This tyre gives a self-balancing robot its grip, and the controller relies on its not slipping. Rolling diameter is 67 mm. The rim is 25 mm wide and 52 mm over its lips. Behind each 1.5 mm lip lies a groove 2.8 mm wide with a 49 mm seat, closed on the inside by a rib 51 mm across. A foam ring 14 mm wide sits between the ribs and should fill the tyre up to about 61 mm diameter.

Each wheel carries up to 24 N. The motor can stall at 0.47 N m in either direction, and no glue is wanted, so that tyres can be changed by hand. Floors are dry and indoors, with cables to cross. The yearly need is 4,000; one mould is available.

Grip on dry floors and a bead that stretches over the lip both point to natural rubber, moulded to shape.

Stall torque at the seat is 0.47 / 0.0245 = 19 N, shared by two beads. To hold it without glue, each bead is made 0.4 mm smaller than its seat and, at 3.2 mm, 0.4 mm wider than its groove, so it is wedged on three sides.

The crown is 1.8 mm thick under 1 mm of tread, which leaves 61.4 mm inside for the foam. It is thin enough to give over a cable, with the foam behind it. The tyre is 26.5 mm wide with 3 mm shoulders.

The tread repeats 24 times round. Each pitch has two interlocking blocks in the middle and two at the shoulders, all cut by 0.8 mm sipes. Because the tread and the hollow inside are both undercut, the mould has four tread segments and a loose mandrel, and the warm tyre is peeled off.

CAD program (CadQuery, mm):

```python
"""Tyre."""

import math
import cadquery as cq

TYRE_D, TYRE_W = 67, 26.5
SIDES = (-1, 1)
RIM_D = 52
RIM_W = 25
BARREL_D = 49
LIP_T = 1.5
BEAD_W = 2.8
TREAD_PITCHES, TREAD_DEPTH, SHOULDER_R = 24, 1, 3
CARCASS_T, BEAD_STRETCH, BEAD_SQUEEZE = 1.8, 0.4, 0.4  # the beads are wedged in their grooves against the stall torque
SIPE_W = 0.8
CENTRE_BLOCK = [(-2, -1.6), (3.6, -1.6), (3.6, -4.2), (5.2, -5.6), (7, -3.4), (6.3, -2), (6.3, 0.3), (5, 1.6), (-2, 1.6)]  # across, along
CENTRE_SIPE = [(-0.8, 0), (4.2, 0), (5, -0.9), (5, -2.6)]
SHOULDER_BLOCK = [(14, -3.75), (9, -3.75), (7.4, -1.9), (7.4, 1.9), (9, 3.75), (14, 3.75)]
SHOULDER_SIPE = [(14.5, -1.5), (9.9, -1.5), (9.3, -0.8), (9.3, 0.8), (9.9, 1.5), (14.5, 1.5)]
CENTRE_TURN, SHOULDER_TURN = 3.8, 5.4  # degrees from the middle of a pitch


def polar(radius, angle):
    return cq.Vector(radius * math.cos(math.radians(angle)), radius * math.sin(math.radians(angle)), 0)


def tread_block(outline, sipe):
    height = SHOULDER_R + 2 * TREAD_DEPTH
    groove = cq.Workplane("XY").polyline(sipe).offset2D(SIPE_W / 2, "intersection").extrude(height)
    return cq.Workplane("XY").polyline(outline).close().extrude(height).cut(groove)


CROWN_R, CROWN_FLAT = TYRE_D / 2 - TREAD_DEPTH, TYRE_W / 2 - SHOULDER_R


def tyre_carcass():
    """The tyre under its tread: crown, side walls with two rings each, and beads. z = 0 is the middle."""
    side, lip, seat, heel = TYRE_W / 2 - 0.2, RIM_D / 2 + 0.1, (BARREL_D - BEAD_STRETCH) / 2, RIM_W / 2 - LIP_T
    toe, liner = heel - BEAD_W - BEAD_SQUEEZE, CROWN_R - CARCASS_T
    return (
        cq.Workplane("XZ")
        .moveTo(CROWN_R, 0)
        .lineTo(CROWN_R, side - SHOULDER_R)
        .radiusArc((CROWN_R - SHOULDER_R, side), -SHOULDER_R)
        .polyline([(lip + 2.5, side), (lip + 2.2, side + 0.2), (lip + 1.9, side - 0.05), (lip + 1.5, side - 0.1), (lip + 1.2, side + 0.05),
                   (lip + 0.9, side - 0.25), (lip, RIM_W / 2), (lip, heel), (seat, heel), (seat, toe), (lip + 0.3, toe), (lip + 2, heel - 0.2)],
                  includeCurrent=True)
        .threePointArc((liner - 0.6, heel), (liner, CROWN_FLAT - 0.6))
        .lineTo(liner, 0)
        .mirrorX()
        .revolve(360, (0, 0, 0), (0, 1, 0))
    )


top, half, root = TYRE_D / 2, TYRE_W / 2, CROWN_R - SHOULDER_R
band = (
    cq.Workplane("XZ")
    .moveTo(top, 0)
    .lineTo(top, CROWN_FLAT)
    .radiusArc((top - SHOULDER_R, half), -SHOULDER_R)
    .polyline([(root, half - 1), (CROWN_R - 1, CROWN_FLAT), (CROWN_R - 1, 0)], includeCurrent=True)
    .mirrorX()
    .revolve(360, (0, 0, 0), (0, 1, 0))
)

blocks = []
for outline, sipe, turn in ((CENTRE_BLOCK, CENTRE_SIPE, CENTRE_TURN), (SHOULDER_BLOCK, SHOULDER_SIPE, SHOULDER_TURN)):
    solids = tread_block(outline, sipe).solids().vals()
    outward = [(s, polar(1, 360 * k / TREAD_PITCHES - s * turn)) for k in range(TREAD_PITCHES) for s in SIDES]
    for s, out in outward:
        plane = cq.Plane(origin=out * (root - 0.5), xDir=(0, 0, s), normal=out)
        blocks.extend(solid.moved(plane.location) for solid in solids)

tyre = (
    cq.Workplane(obj=cq.Compound.makeCompound(blocks))
    .intersect(band, clean=False)
    .union(tyre_carcass(), clean=False)
)

result = tyre
```
